Background: a robot vacuum cleaner steers by a camera that looks up at the ceiling through its top. This window closes the opening above the lens.

- Seat: a round pocket in the top, 20.2 mm across and 3 mm deep. Its lower 1.5 mm is widened to 21.4 mm.
- The pocket's floor has a central hole of 11 mm for the view.
- The lens barrel is 9 mm across and ends 0.5 mm below the pocket's floor. It must not touch the window.
- The rim ends flush with the top, with no edge to catch a cloth.
- Owners turn the cleaner upside down to clean it, and the view must survive that.
- Dust must not get in.
- Yearly need: 50,000.

A clear view and a cheap round part point to moulded clear polycarbonate, which also survives knocks. The disc is 20 across and 3 high, so it fills the pocket with 0.1 of play all round and ends flush.

The middle is thinner than the rim, on both sides. Below, a recess 11 across and 0.8 deep raises the gap over the lens barrel from 0.5 to 1.3 mm. Above, the face lies 0.4 below the rim, so on a flat surface the rim takes the scratches and the view does not. That leaves 1.8 mm of plastic in front of the camera.

The flat ring between 11 and 20 across is glued to the pocket's floor: 219 mm² of joint, which also keeps dust out. The gate sits low on the edge, where the widened pocket has room for what is left of it.

The model, in CadQuery:

```python
"""Camera window."""

import cadquery as cq

# A profile in (r, z), revolved about z.
window = (
    cq.Workplane("XZ")
    .polyline([(0, 0.8), (5.5, 0.8), (5.5, 0), (10, 0), (10, 3), (7, 3), (6.4, 2.6), (0, 2.6)])
    .close()
    .revolve(360, (0, 0), (0, 1))
    .faces(">Z")
    .edges(cq.selectors.RadiusNthSelector(-1))
    .fillet(0.4)
)

result = window
```
